A small indoor robot carries its left drive wheel on a trailing arm. Design the arm; 300 a year. Datum: axle centre on the arm's inner face.

- Pivot: 12 mm shaft, 90 ahead and 25 below, in two flanged bushes (14 outside, 8 deep, flange 20 x 1), within a 30.5 mm gap that starts 1.25 inboard of the datum.
- Gearmotor on the inner face: pilot 32 x 3, four M3 screws on a 50 mm circle at 45 degrees.
- Two 20 x 32 x 7 bearings, 7 to 14 and 18 to 25 outboard, located outward; a 23.6 mm collar turns through.
- Spring: 24 mm outside, 23 N, 48 behind, 14 outboard, its seat 11 below.
- An 8 mm stop bolt, 47 behind, has 16 mm pads facing the arm 6 above and 32 below; the wheel moves 10 up and 8 down.
- Worst load: 265 N up at the tyre, 49 outboard.

Bearings, motor pilot, pivot and spring all have to line up, so one milled block of 6061-T6 holds them.

It is 28 mm thick, which leaves 0.5 mm of side play once the bush flanges are on. The 32 mm bore runs 25 mm deep from the inner face, so motor pilot and both bearings share one cut. A 28 mm lip stops the outer rings and still clears the turning collar. The eye is 26 mm across, 6 mm of wall round each bush.

The tail is 12 mm deep. A 25 mm pocket, 4 mm deep, holds the spring, and a 13 mm hole lets the stop bolt pass as the arm swings. On the stop, 265 N at the axle becomes 265 x 90 / 145 = 164 N at the pad's far edge. Where the pocket starts the tail is 8 mm thick, and 164 x 19.5 mm bends it to about 11 MPa. The block could be thinner for strength; the bearing stack sets its width.

CAD program (CadQuery, mm):

```python
"""Left swing arm, drawn lying on its inner face: from the datum, x runs to the rear, y up and z outboard."""

import math
import cadquery as cq

PITCH = {3: 0.5, 4: 0.7, 5: 0.8, 6: 1, 8: 1.25, 10: 1.5}  # metric coarse
CORE = {3: 2.5, 4: 3.3, 5: 4.2, 6: 5, 8: 6.8, 10: 8.5}  # tap drills
LEAD = 0.4  # lead-in chamfer of seats and spigots


def circle_of(d, count, start=0):
    """Evenly spaced places on a circle of diameter d."""
    return [(d / 2 * math.cos(a), d / 2 * math.sin(a)) for a in (math.radians(start + 360 * k / count) for k in range(count))]


ARM_T = 28
ARM_BOSS = 25
ARM_EYE = 13
ARM_CORNER = 8.5
PIVOT = (-90, -ARM_BOSS)
BUSH_D = 14
TAIL_LOW, TAIL_HIGH, TAIL_END, TAIL_HOLE = -19, -7, 63, 13
SPRING_X, SPRING_POCKET, SPRING_SEAT = 48, 25, 4
WHEEL_BEARING, ARM_LIP = (20, 32, 7), 28  # 6804
GEARBOX_PILOT, WHEEL_SPACER = 3, 4
WHEEL_BEARING_Z = [GEARBOX_PILOT + WHEEL_SPACER, GEARBOX_PILOT + 2 * WHEEL_SPACER + WHEEL_BEARING[2]]
WHEEL_SEAT = WHEEL_BEARING_Z[1] + WHEEL_BEARING[2]
GEARBOX_SCREWS = circle_of(50, 4, 45)


def bore(*rows):
    """A row of bores about z, with a lead-in at both mouths, to be subtracted."""
    points = [(d / 2, z) for d, *ends in rows for z in ends]
    (r0, z0), (r1, z1) = points[0], points[-1]
    profile = [(0, z0), (r0 + LEAD, z0), (r0, z0 + LEAD), *points[1:-1], (r1, z1 - LEAD), (r1 + LEAD, z1), (0, z1)]
    return cq.Workplane("XZ").polyline(profile).close().revolve(360, (0, 0), (0, 1))


def tapped(size, places, depth):
    """Blind tapped holes up from z = 0, with their tap drill three pitches deeper."""
    holes = cq.Workplane("XY").pushPoints(places)
    thread = holes.circle(size / 2).extrude(depth)
    core = cq.Workplane("XY").pushPoints(places).circle(CORE[size] / 2).extrude(depth + 3 * PITCH[size])
    return thread.union(core)


GEARBOX_THREAD = 8
ARM_TAIL = cq.Plane(origin=(SPRING_X, TAIL_HIGH, ARM_T / 2), xDir=(1, 0, 0), normal=(0, 1, 0))


def make_left_swing_arm():
    """It carries motor and wheel; its tail lies under the spring."""
    x, y = PIVOT
    slope = math.atan2(ARM_BOSS - y, -ARM_BOSS - x) + math.asin(ARM_EYE / math.dist(PIVOT, (-ARM_BOSS, ARM_BOSS)))
    tail = [(ARM_BOSS - 4, y), (ARM_BOSS + 8, TAIL_LOW), (TAIL_END, TAIL_LOW), (TAIL_END, TAIL_HIGH), (ARM_BOSS, TAIL_HIGH), (ARM_BOSS, ARM_BOSS), (-ARM_BOSS, ARM_BOSS)]
    eye = cq.Workplane("XY").center(x, y).circle(ARM_EYE).extrude(ARM_T)
    arm = (
        cq.Workplane("XY")
        .polyline([PIVOT, *tail, (x - ARM_EYE * math.sin(slope), y + ARM_EYE * math.cos(slope))])
        .close()
        .extrude(ARM_T)
        .union(eye)
    )
    for corner, r in zip([(x + ARM_EYE, y), *tail], (ARM_CORNER, ARM_CORNER, ARM_CORNER, 2, 2, ARM_CORNER, ARM_CORNER, ARM_CORNER)):
        arm = arm.edges("|Z").edges(cq.selectors.NearestToPointSelector((*corner, ARM_T / 2))).fillet(r)

    arm = arm.cut(bore((WHEEL_BEARING[1], 0, WHEEL_SEAT), (ARM_LIP, WHEEL_SEAT, ARM_T)))
    arm = arm.cut(bore((BUSH_D, 0, ARM_T)).translate((x, y, 0)))
    arm = arm.cut(tapped(3, GEARBOX_SCREWS, GEARBOX_THREAD))
    arm = arm.cut(cq.Workplane(ARM_TAIL).circle(SPRING_POCKET / 2).extrude(-SPRING_SEAT))
    arm = arm.cut(cq.Workplane(ARM_TAIL).circle(TAIL_HOLE / 2).extrude(-2 * (TAIL_HIGH - TAIL_LOW)))
    return arm


result = make_left_swing_arm()
```
